A below-elbow prosthetic arm hangs from this cup, which takes one wearer's limb in a 2 mm silicone liner: 69 mm across over the liner near the elbow, ending 110 mm below the elbow's axis, with the elbow free to bend 95°. All distances run down from that axis. The liner's pin enters a lock 22 mm in diameter and 13 mm long under the cup's end; two electrodes, 27 × 18 × 6.5 mm, must touch the liner at 81 mm, 151° apart; and at 141 mm the cup is joined to the forearm frame, which has an oval recess of 40.3 × 34.3 mm, 2.65 mm deep. Arm and payload pull with 45 N, the lock is rated at 300 N, and a horizontal forearm bends the joint with about 9 N m. Covers leave 80 mm across at the widest. They are screwed to the cup, as is a cuff that goes over its brim. The cup also carries a hub board of 19 × 18 mm, a vibrator 10 mm in diameter and the lock's 9 mm release button, and three 1.6 mm leads pass from its outside into the frame. Sweat is constant; 150 are needed a year, each to its own limb.

Every cup is different, so it is powder printed in PA12 straight from the limb's shape.

The inside tapers without an undercut, so the limb slides in and the pin carries the pull. The front brim is scooped to 47 mm below the elbow's axis while the back stays high; the lip is rounded and flared. A saddle pressed 3.5 mm into the front wall stops the cup turning.

The lock goes in from the far end, so the liner draws it against the floor and not out of its bond. Below the floor the body is hollow, with four 8 mm holes in the end wall to clear the powder.

The end wall is about 66 mm across and bonds over its face. With its holes and the lock's opening taken off, 9 N m over a section modulus of about 25,000 mm³ gives 0.4 MPa. The 2.5 mm spigot mainly locates it.

The electrode seats lean by 5° and 7° to follow the taper, so that all three contacts of each press on the liner.

The part in build123d (millimetres):

```python
"""Socket. The cup for the wearer's limb; within the covers it is shaped to each wearer.

X runs down the forearm toward the wrist, and the elbow's axis lies at x = -272."""

import math
from bisect import bisect
from build123d import *

FOREARM = [(-285, -33, 45, -41, 36, 2), (-260, -33, 45, -41, 36, 2), (-240, -35, 44, -42, 37, 2), (-220, -39, 43, -44, 38, 2), (-190, -42, 42, -45, 38, 2),
           (-160, -44, 40, -44, 40, 2), (-130, -43, 33, -39, 39, 2), (-100, -37, 31, -36, 36, 2), (-70, -30, 34, -31, 31, 2),
           (-45, -27, 37, -27, 27, 2), (-20, -28, 32, -23, 25, 2), (0, -25, 27, -23, 23, 2), (15, -24, 26, -22, 22, 2)]
PANEL_WALL, PANEL_ROLL = 2, 0.8
SHIELD = [[(-188, 307, -3.9), (-173, 309, -3.9), (-159, 319, -3.9), (-147, 327, -3.9), (-135, 335, -3.9)],
          [(-181, 358, -3.9), (-167, 356, -3.9), (-155, 350, -3.9), (-144, 345, -3.9), (-133, 341, -3.9)]]  # a raised field on the socket, seen through an opening in the covers
SHIELD_ARCH, SHIELD_DOTS, SHIELD_LINE = (-152, 333), (-172, 322), [(-145 + 2.2 * k, 335 + 0.7 * k) for k in range(4)]
CUFF = [(0, -214, -223, -228, 0), (20, -212, -224, -229, 0), (40, -210, -229, -236, 0), (60, -210.5, -237, -246, 0), (80, -211.5, -240, -250, 0), (110, -222, -246, -258, 0), (135, -227, -242, -267, 0.5), (150, -231, -238, -272, 2),
        (165, -239, -256, -273, 0.5), (185, -249.5, -261, -274, 0), (215, -249, -259, -269, 0), (255, -247.5, -257, -264, 0), (270, -239, -253, -260, 0), (290, -227, -248, -256, 0), (320, -220, -234, -241, 0), (340, -216.5, -226, -231, 0)]
PORE_D = 1.2
SOCKET_OUT = -5
CUP = [(-280, -2.8, -4.8), (-250, -2.9, -5.1), (-236, -3, -5.8), (-222, -3.2, -6.7), (-210, -4.1, -8), (-198, SOCKET_OUT, -9.2), (-186, SOCKET_OUT, -10.5), (-176, SOCKET_OUT, -12), (-130, SOCKET_OUT, -20)]
CUP_FLOOR = [(-172, -13.3), (-168, -15.6), (-164.5, -20), (-162.5, -26)]
BRIM_UNDER, BRIM = 3.5, [(0.8, 0), (0.2, 0.1), (0, 0.3), (0.4, 0.5), (1.3, 0.7), (3, 0.88), (6, 1)]  # it lies under the cuff's rim, and is rounded and flared: way from its edge, and share of the wall from outside
LINER_BOSS = (13, 6)
LINER_WAY = (-1, 0.09, 0.02)
LINER_LOCK = (22, -8, 5)
CATCH_STEM = (3, 18)
CATCH_TRAVEL = 2
RELEASE = (9, 3, 5.5)
END_WALL, END_DRAINS = 3, (115, 200, 285, 15)  # the socket is hollow under the floor, with holes for the powder
SADDLE = (3.5, 32, 90)  # the front wall is pressed in under the hub, and keys the cup against turning: depth, spread along and round
SPLICE_X, SPIGOT = -131, (20, 17, 2.5)  # where socket and frame meet; half width, half height and length of the spigot
SERVICE_AT = Pos(0, 1, 0) * Rot(-30, 0, 0)  # Z points out through the battery hatch
LID_EARS = [(-116, -4, 270), (-60, 8, 270), (-116, 96, 90), (-66, 128, 90)]  # x, angle, bearing to the lid
DUCT = ((-147, 68, -4.2), (-133, 68, -11.5), 7.5)
POWER_Z = 12.5
POWER_HOLES = [(-122.5, -7), (-122.5, 7), (-59.5, -7), (-59.5, 7)]
HUB_AT, HUB_BOARD, HUB_HOLES = (-200, 337, -4.6), (-9.5, -9, 9.5, 9), [(-6.5, 0), (6.5, 0)]
VIBRATOR_AT = (-200, 14, -6)
ELECTRODES, ELECTRODE, EAR, ELECTRODE_SEATS, ELECTRODE_TILTS = [(-191, 243), (-191, 92)], (27, 18, 6.5), 17.5, (-6.8, -6.4), (5, 7)
ELECTRODE_FLAT = (2.3, 50, 50)  # the wall is pressed in round each, as at the saddle
HIGH_SEAT = -3
LOW_SEAT = -4.6
BOSS_D = 7
FIXINGS = {"Inner shell": [(-180, 390, 0), (-138, 390, 0), (-22, 389, 0)], "Radial shell": [(-186, 49, 0), (-138, 49, 0), (-26, 49, 0)],
           "Lower shell": [(-80, 218, 0), (-36, 218, 0)], "Upper panel": [(-172, 123, 270), (-84, 133, 180)], "Ulnar insert": [(-178, 166, 270), (-74, 180, 180)],
           "Medial insert": [(-160, 218, 270), (-110, 224, 0), (-50, 235, 0), (-15, 236, 0)], "Medial panel": [(-169, 270, 90)], "Hub cover": [(-197, 301, 270)]}
LUG = (-228, 157, -0.8)
CUFF_SCREW = (-214.5, 28, -1.8)
CUFF_BOSS_D = 6.6
STRAP_SCREWS = [(-184, 284), (-54, 340)]
PROPS = [(-150, 275), (-90, 275), (-35, 310), (-136, 88), (-165, 150), (-46, 124), (-150, 195)]  # posts under the panels
ALONG_X = Rot(0, 90, 0)


def sind(a):
    return math.sin(math.radians(a))


def cosd(a):
    return math.cos(math.radians(a))


def curve(rows, at):
    """The row at `at` on smooth curves through the rows, whose first column rises."""
    k = min(max(bisect([r[0] for r in rows], at) - 1, 0), len(rows) - 2)
    a, b = rows[k], rows[k + 1]
    before, after, h = rows[max(k - 1, 0)], rows[min(k + 2, len(rows) - 1)], b[0] - a[0]
    t = (at - a[0]) / h
    return [(1 + 2 * t) * (1 - t) ** 2 * a[i] + t * t * (3 - 2 * t) * b[i] + t * (1 - t) ** 2 * h * (b[i] - before[i]) / (b[0] - before[0])
            + t * t * (t - 1) * h * (after[i] - a[i]) / (after[0] - a[0]) for i in range(1, len(a))]


def on_section(x, y0, y1, z0, z1, n, angle):
    r = (abs(cosd(angle)) ** n + abs(sind(angle)) ** n) ** (-1 / n)
    return Vector(x, (y0 + y1 + (y1 - y0) * r * cosd(angle)) / 2, (z0 + z1 + (z1 - z0) * r * sind(angle)) / 2)


def skin(x, angle, lift=0.0, form=FOREARM):
    """The point of a form at x and at an angle from +Y toward +Z, lifted off it."""
    y0, y1, z0, z1, n = curve(form, x)
    return on_section(x, y0 - lift, y1 + lift, z0 - lift, z1 + lift, n, angle)


def seat(x, angle, lift=0.0, form=FOREARM):
    """A place on a form, with z square to its skin and x along it."""
    along = skin(x + 1, angle, 0, form) - skin(x - 1, angle, 0, form)
    normal = (skin(x, angle + 1, 0, form) - skin(x, angle - 1, 0, form)).cross(along).normalized()
    return Location(Plane(skin(x, angle, 0, form) + normal * lift, along, normal))


def spline(points, closed=False):
    return Edge.make_spline(points, periodic=closed, parameters=list(range(len(points) + closed)))


def across(rails, t):
    """Where each rail is at the share t of its length."""
    return [curve([(k, *p) for k, p in enumerate(rail)], t * (len(rail) - 1)) for rail in rails]


def rail_line(spots, steps, crown, drop, rolls, form):
    """Points across a panel, from rail to rail; `drop` under its face, or else rolled down at the steps in `rolls`."""
    rows = [curve([(k, *p) for k, p in enumerate(spots)], u * (len(spots) - 1)) for u in steps]
    return [skin(x, angle, lift + crown * 4 * u * (1 - u) - (drop or PANEL_ROLL * (u in rolls)), form) for (x, angle, lift), u in zip(rows, steps)]


def panel(rails, wall=PANEL_WALL, crown=0.0, stations=21, form=FOREARM):
    """A panel that is lofted along rails of (x, angle, lift), with a crease at each."""
    steps, strips, sections, ends = [0, 0.1, 0.3, 0.5, 0.7, 0.9, 1], len(rails) - 1, [], []
    for k in range(stations):
        spots = across(rails, k / (stations - 1))
        outer, inner = [[Edge.make_spline(rail_line(spots[j:j + 2], steps, crown, drop, [0] * (j == 0) + [1] * (j == strips - 1), form), parameters=steps) for j in range(strips)] for drop in (0, wall)]
        sections.append(Wire([*outer, Edge.make_line(outer[-1] @ 1, inner[-1] @ 1), *inner[::-1], Edge.make_line(inner[0] @ 0, outer[0] @ 0)]))
        if k in (0, stations - 1):
            ends += [Face.make_surface_from_curves(o, i) for o, i in zip(outer, inner)]
    return Solid(Shell([*Shell.make_loft(sections).faces(), *ends]))


def limb(rows, dent=lambda x, angle: 0, step=20):
    """A body inside the forearm, through rows of (x, lift), pressed in by dent."""
    return Solid.make_loft([Wire([spline([skin(x, a, lift - dent(x, a)) for a in range(180, 540, step)], closed=True)]) for x, lift in rows])


def bell(off, spread):
    """1 in the middle, and falling smoothly to 0 at the spread."""
    return cosd(90 * min(abs(off) / spread, 1)) ** 2


def belt(*circles):
    """The face inside a belt laid anticlockwise round circles (x, y, radius); a negative radius is an inside corner, 0 a sharp one."""
    runs = []
    for (x0, y0, r0), (x1, y1, r1) in zip(circles, circles[1:] + circles[:1]):
        way = math.atan2(y1 - y0, x1 - x0) + math.asin((r0 - r1) / math.hypot(x1 - x0, y1 - y0))
        out = Vector(math.sin(way), -math.cos(way))
        runs.append(Edge.make_line(Vector(x0, y0) + out * r0, Vector(x1, y1) + out * r1))
    arcs = [Edge.make_tangent_arc(a @ 1, a % 1, b @ 0) for a, b in zip(runs, runs[1:] + runs[:1]) if (a @ 1 - b @ 0).length > 1e-6]
    return Face(Wire(runs + arcs))


def ellipse(a, b):
    return Face(Wire([Edge.make_ellipse(a, b)]))


def prism(face, low, high, plane=Plane.XY):
    """A flat outline drawn out from low to high along the plane's normal."""
    return Solid.extrude(plane.offset(low) * face, plane.z_dir * (high - low))


def post(at, d, low, high):
    """A cylinder on the z axis of a place."""
    return Solid.make_cylinder(d / 2, high - low, Plane.XY.offset(low)).moved(at)


def block(at, x0, y0, z0, x1, y1, z1):
    return Solid.make_box(x1 - x0, y1 - y0, z1 - z0, Plane((x0, y0, z0))).moved(at)


def cuff_row(angle):
    return curve([(a + turn, *r) for turn in (-360, 0, 360) for a, *r in CUFF], angle % 360)


def electrode_seats():
    """They lean with the taper of the cup, so that all three contacts stand proud of its wall and press on the liner's conductive patches."""
    return [seat(*at, lift) * Rot(0, tilt, 0) for at, lift, tilt in zip(ELECTRODES, ELECTRODE_SEATS, ELECTRODE_TILTS)]


def electrode_ears():
    return [at * Pos(side * EAR, 0, 0) for at in electrode_seats() for side in (-1, 1)]


def cover_inserts():
    return [seat(x, a, LOW_SEAT if tab else HIGH_SEAT) for spots in FIXINGS.values() for x, a, tab in spots] + [seat(*at[:2], LOW_SEAT) for at in STRAP_SCREWS + LID_EARS] + electrode_ears()


def arm_inserts(socket):
    """The top of each M2 insert in the socket, or else in the frame."""
    boards = [seat(*HUB_AT) * Pos(*at) for at in HUB_HOLES] + [SERVICE_AT * Pos(*at, POWER_Z) for at in POWER_HOLES]
    return [at for at in cover_inserts() + boards + [seat(*CUFF_SCREW)] if on_socket(at) == socket]


def shield_marks():
    dots = [seat(*SHIELD_DOTS) * Pos(2.4 * k, 2.4 * (j + k % 2 / 2)) for k in range(-2, 3) for j in (-1, 0, 1)]
    return [post(at, PORE_D, -4.6, 0) for at in dots + [seat(*at) for at in SHIELD_LINE]]


def spigot(gap=0.0):
    """The oval end of the socket, which is bonded into the frame."""
    a, b, length = SPIGOT
    y0, y1, z0, z1, _ = curve(FOREARM, SPLICE_X)
    return prism(ellipse(a + gap, b + gap), SPLICE_X - 2, SPLICE_X + length + gap, Plane.YZ).moved(Pos(0, (y0 + y1) / 2, (z0 + z1) / 2))


def on_socket(at):
    return at.position.X < SPLICE_X


def cover_posts(socket):
    """The bosses and props that carry the covers, on the socket or else on the frame."""
    bosses = [post(at, BOSS_D, -2.6 if socket else -5.5, 0) for at in cover_inserts() if on_socket(at) == socket]
    return bosses + [post(seat(*at), 5, SOCKET_OUT - 1, -2.8) for at in PROPS if on_socket(seat(*at)) == socket]


def insert_holes(socket):
    """Blind, so that no metal meets the liner and no water enters the bay; the screws of the high bosses reach a little further."""
    high = [seat(x, a, HIGH_SEAT).position for spots in FIXINGS.values() for x, a, tab in spots if not tab]
    return [post(at, d, low, top) for at in arm_inserts(socket) for d, low, top in ((3, -3, 1), (2.2, -4.5 if at.position in high else -3.7, -2))]


def duct():
    """The way of the leads from the socket's outside to the bay; z points outward from its knee."""
    mouth, knee, _ = DUCT
    return Location(Plane(skin(*knee), seat(*knee).y_axis.direction, skin(*mouth) - skin(*knee)))


def cup_lifts(x, angle):
    """The outside and the inside of the cup's wall."""
    outside, inner = curve(CUP, x)
    dents = [(*SADDLE, *HUB_AT[:2])] + [(*ELECTRODE_FLAT, *at) for at in ELECTRODES]
    return outside, inner - sum(deep * bell(x - at, along) * bell((angle - a + 180) % 360 - 180, around) for deep, along, around, at, a in dents)


def cup_ring(end, share, below, wall, sunk=0.0):
    """A ring of the cup, that share of the way from the plane x = end to so far below the brim; wall is 0 on its outside and 1 on its inside."""
    points = []
    for a in range(180, 540, 10):
        x = end + share * (cuff_row(a)[2] + BRIM_UNDER + below - end)
        outside, inner = cup_lifts(x, a)
        points.append(skin(x, a, outside + wall * (inner - outside) - sunk))
    return Wire([spline(points, closed=True)])


def cup_inside(sunk=0.0, floor=0.0):
    """Rings of the wall and of the domed floor, from the brim down, of the cup or of what lines it."""
    start, dome = CUP[-2][0] - floor / 2, []
    for k, (x, lift) in enumerate(CUP_FLOOR):
        dome.append(Wire([spline([skin(x - floor * (k + 5) / 8, a, lift - sunk + cup_lifts(x, a)[1] - curve(CUP, x)[1]) for a in range(180, 540, 10)], closed=True)]))
    wall = [cup_ring(start, 1 - k / 8, BRIM[-1][0], 1, sunk) for k in range(9)]
    return [wall, [wall[-1], *dome]]


def vessel(outside, lip, inner):
    """A cup from runs of rings for its outside and its inside, each from the mouth down to a flat end, and the rings of the lip between them."""
    walls = [*map(Shell.make_loft, outside), Shell.make_loft([outside[0][0], *lip, inner[0][0]], ruled=True), *map(Shell.make_loft, inner)]
    return Solid(Shell([Face(outside[-1][-1]), *(face for wall in walls for face in wall.faces()), Face(inner[-1][-1])]))


def liner_lock():
    """The place of the lock's catch: z points up the liner's pin, x at the release button."""
    x, way, button = CUP_FLOOR[-1][0], Vector(LINER_WAY).normalized(), skin(*SHIELD_ARCH, SHIELD[0][0][2])
    floor = (skin(x, 0) + skin(x, 180)) / 2
    middle = floor + way * (button - floor).dot(way)
    return Location(Plane(middle, button - middle, way)), (button - middle).length


LINER_LOCK_AT, RELEASE_TOP = liner_lock()

(length, width, _), (lock_d, _, lock_top), (button_d, button_h, stem_d) = ELECTRODE, LINER_LOCK, RELEASE
hub, release, rib = [v + 0.5 * side for v, side in zip(HUB_BOARD, (-1, -1, 1, 1))], LINER_LOCK_AT * ALONG_X, button_d / 2 + END_WALL
hollow = limb([(x, SOCKET_OUT - END_WALL) for x in (CUP_FLOOR[-1][0] + END_WALL, SPLICE_X - 16, SPLICE_X - END_WALL)])
with BuildPart() as socket:
    add(vessel([[cup_ring(SPLICE_X, 1 - k / 16, *BRIM[0]) for k in range(17)]], [cup_ring(0, 1, *row) for row in BRIM[1:-1]], cup_inside()))
    add([spigot(), panel(SHIELD, crown=0.6, stations=9)])
    add(shield_marks(), mode=Mode.SUBTRACT)
    add(hollow.cut(post(LINER_LOCK_AT, lock_d + 2 * END_WALL, -40, 20), block(LINER_LOCK_AT, 0, -rib, -rib, 50, rib, 20), post(duct(), DUCT[2] + END_WALL, -12, 30)), mode=Mode.SUBTRACT)
    add([post(Pos(skin(SPLICE_X, a, -13)) * ALONG_X, 8, -END_WALL - 1, 1) for a in END_DRAINS], mode=Mode.SUBTRACT)
    # the lock goes in from the far end, and the liner draws it against the floor
    add([post(LINER_LOCK_AT, lock_d + 0.3, -40, lock_top), post(LINER_LOCK_AT, LINER_BOSS[0] + 1, 0, 20), block(LINER_LOCK_AT, 0, -2, -40, CATCH_STEM[1] + 0.5, 2, 0)], mode=Mode.SUBTRACT)
    add([post(release, stem_d + 0.6, 0, 50), post(release, button_d + 0.8, RELEASE_TOP - button_h - CATCH_TRAVEL - 0.5, 50)], mode=Mode.SUBTRACT)
    # seats of hub board, covers, cuff, electrodes and vibrator
    add([block(seat(*HUB_AT), *hub[:2], -2.2, *hub[2:], 0), *cover_posts(True), *[post(seat(*at), CUFF_BOSS_D, -3, 0) for at in (LUG, CUFF_SCREW)]])
    add([block(at, -length / 2 - 0.3, -width / 2 - 0.3, -9, length / 2 + 0.3, width / 2 + 0.3, 7) for at in electrode_seats()], mode=Mode.SUBTRACT)
    add([prism(belt((-EAR, 0, 3.7), (EAR, 0, 3.7)), 0, 7).moved(at) for at in electrode_seats()], mode=Mode.SUBTRACT)
    add([block(seat(*HUB_AT), *hub[:2], 0, *hub[2:], 3), post(seat(*VIBRATOR_AT), 10.3, 0, 3), post(duct(), DUCT[2], -6, 30)], mode=Mode.SUBTRACT)
    add([*insert_holes(True), post(seat(*LUG), 4, -3.1, 1)], mode=Mode.SUBTRACT)

result = socket.part
```
